The bonnet of a mower's engine rests on a frame of 19 mm steel tube, which needs two feet. Each is bolted by one M8 screw to a flat steel shelf and permanently fixed to the tube. Seen from the screw's axis, the straight, level tube passes 40 mm away, square to the line from the screw, with its centre 62 mm above the shelf. Someone leaning on the bonnet may push the frame sideways with 200 N, half of it on each foot. The frame comes off for engine repairs, so the screw must be easy to reach from above. Outdoor use; 600 a year.

What's needed is a step from a level shelf up to a tube 40 mm to one side. One bend gives it: a base with the screw hole, and an upright whose top edge meets the tube's underside and is welded there.

The upright's 22 mm width runs along the tube, which gives the weld its length. Its middle plane lies under the tube's centre, so weight goes straight down.

A push across the tube is the hard case: 100 N × 62 mm = 6.2 N·m on a 22 x 4.76 mm section, about 75 MPa. S235 takes that easily. The part is laser cut and bent once at a 5.5 mm inside radius.

The 9 mm hole sits well outside the tube's line, so a socket reaches the screw from above. The base's free corners are rounded to 8 mm.

CAD program (CadQuery, mm):

```python
"""Hood foot."""

from math import cos, radians, sin, sqrt
import cadquery as cq

T5 = 4.76
BEND_R = {T5: 5.5}
CLEAR = {8: 9}
PLATE_TOP = 480
ANCHOR_ANGLE = 29
HOOD_Z = 547
HOOD_X = -165
HOOD_Y = 148
HOOD_D = 19.05
HOOD_FOOT_AT = (-120, 219)

reach = (HOOD_FOOT_AT[1] - HOOD_Y) * cos(radians(ANCHOR_ANGLE)) - (HOOD_FOOT_AT[0] - HOOD_X) * sin(radians(ANCHOR_ANGLE)) - T5 / 2 - BEND_R[T5]
rise = HOOD_Z - HOOD_D / 2 - PLATE_TOP - 2 * T5 - BEND_R[T5]

# The bend's inner and outer radius, and the height of its axis
inner = BEND_R[T5]
outer = inner + T5
height = T5 + inner

foot = (
    cq.Workplane("YZ")
    .moveTo(12, 0)
    .lineTo(-reach, 0)
    .threePointArc((-reach - outer / sqrt(2), height - outer / sqrt(2)), (-reach - outer, height))
    .lineTo(-reach - outer, height + rise)
    .lineTo(-reach - inner, height + rise)
    .lineTo(-reach - inner, height)
    .threePointArc((-reach - inner / sqrt(2), height - inner / sqrt(2)), (-reach, T5))
    .lineTo(12, T5)
    .close()
    .extrude(11, both=True)
    .edges("|Z and >Y").fillet(8)
    .edges("|Y and >Z").fillet(1)
    .faces("<Z").workplane(origin=(0, 0, 0)).hole(CLEAR[8])
)

result = foot
```
